Switchgear in a mobile robot's cabinet hangs on this upright panel, 12 a year, between walls 721 mm apart. From the centre line and the underside of the cabinet's floor, with x to the left as one faces the units, two-hole M5 units sit at (x, z; vertical hole spacing): (122 and 214, 210; 220), (300, 160; 180), (310, 308; 76), (−306 and −248, 455; 110), (−277, 595; 105), (−277, 755; 145), (277, 420; 140), (277, 585; 110), (277, 745; 140), and at x −158, −52, 18, 71 and 160 in a row (632; 76), 13 kg in all. A 38 kg inverter hangs on nuts with 11 mm shanks at x −302 and 38, z 50 and 370, which also grip two tubes behind, and cables and a hand must pass to windows in the wall behind, 450 mm wide, from 375 to 450, 475 to 605 and 685 to 850 mm up.

The panel carries 13 kg of small units, and because the inverter's nuts grip it together with the tubes behind, it also takes a share of those 38 kg: 51 kg at most. Even if one nut bore the whole inverter, it would press on its hole with 373 N / (11 × 3 mm) = 11 MPa, which is little for mild steel. I choose 3 mm DC01, flat and laser-cut, 720 by 830 mm. It is welded to the cabinet's walls. At 721 mm it would be exactly as wide as the gap between them, with no play for the cut and the folds; 720 mm leaves 0.5 mm on each side for the weld to bridge. The two tubes go in together with it and are drawn 721 mm long, so I ask their designer to cut them to 720 mm too.

Thirty-two 6.4 mm holes take M5 clinch nuts, so every small unit can be changed from the front with one key. Four 11 mm holes let the inverter's nuts pass through into the tubes, which keep the inverter from bending the thin sheet forward.

Two ports open the way to the windows behind: 430 mm wide, from 385 to 585 and from 680 to 835 mm up, with 15 mm corner radii. That width leaves a column of 145 mm on each side for the larger units. Between the ports a band 95 mm high remains, enough for the row of small units, whose holes are 76 mm apart. The band also ties the two columns together.

The model, in CadQuery:

```python
"""Mounting plate; z = 0 is the underside of the cabinet's floor.
The units sit on the +y face, from which x runs to the left; the clinch nuts go in the face at y = 0."""

import cadquery as cq

CLINCH = {4: (5.4, 7.9, 2), 5: (6.4, 8.7, 2), 6: (8.7, 11, 4)}  # self-clinching nuts: hole, body, height
RIVET_NUT = (11, 15, 1.5, 16)


def grid(us, vs):
    return [(u, v) for u in us for v in vs]


def both(size):
    return -size, size


CAB = 725
CAB_HALF = CAB / 2
PORT_HALF = 215
PLATE_PORTS = ((385, 585), (680, 835))
COLUMN_X = 277
BAND_Z = 632
SWITCHGEAR = {
    "Inverter": ([(-132, 210)], 400, 290, 230), "Track drive": ([(122, 210), (214, 210)], 85, 200, 180), "Jack drive": ([(300, 160)], 60, 160, 120), "Jack contactor": ([(310, 308)], 45, 56, 70),
    "Contactor": ([(-COLUMN_X + x, 455) for x in both(29)], 55, 90, 95), "Circuit breaker": ([(-COLUMN_X, 595)], 108, 85, 70), "Control supply": ([(-COLUMN_X, 755)], 110, 125, 125),
    "Main fuse": ([(COLUMN_X, 420)], 80, 120, 60), "Battery contactor": ([(COLUMN_X, 585)], 80, 90, 80), "Safety controller": ([(COLUMN_X, 745)], 112, 120, 115),
    "Control fuses": ([(-158, BAND_Z)], 110, 56, 70), "Earth bar": ([(-52, BAND_Z)], 90, 56, 30), "Driver relay": ([(18, BAND_Z)], 40, 56, 60), "Radio receiver": ([(71, BAND_Z)], 56, 56, 90),
    "Branch fuses": ([(160, BAND_Z)], 110, 56, 70),
}
INVERTER_HOLES = grid(both(170), both(160))
INVERTER_AT = SWITCHGEAR["Inverter"][0][0]
INVERTER_NUTS = [(INVERTER_AT[0] + u, INVERTER_AT[1] + v) for u, v in INVERTER_HOLES]


def ear_holes(name):
    return grid([0], both(SWITCHGEAR[name][2] / 2 + 10))


PLATE_NUTS = [(x + u, z + v) for name, (spots, *_) in SWITCHGEAR.items() if name != "Inverter" for x, z in spots for u, v in ear_holes(name)]


def make_mounting_plate():
    plate = (
        cq.Workplane("XZ")
        .moveTo(0, (35 + 865) / 2)
        .rect(2 * (CAB_HALF - 2.5), 865 - 35)  # 0.5 clear of each wall, for the weld to bridge
        .extrude(-3)
    )
    for low, high in PLATE_PORTS:
        port = (
            cq.Workplane("XZ")
            .moveTo(0, (low + high) / 2)
            .rect(2 * PORT_HALF, high - low)
            .extrude(-3)
            .edges("|Y")
            .fillet(15)
        )
        plate = plate.cut(port)
    plate = plate.pushPoints(PLATE_NUTS).hole(CLINCH[5][0])
    return plate.pushPoints(INVERTER_NUTS).hole(RIVET_NUT[0])


result = make_mounting_plate()
```
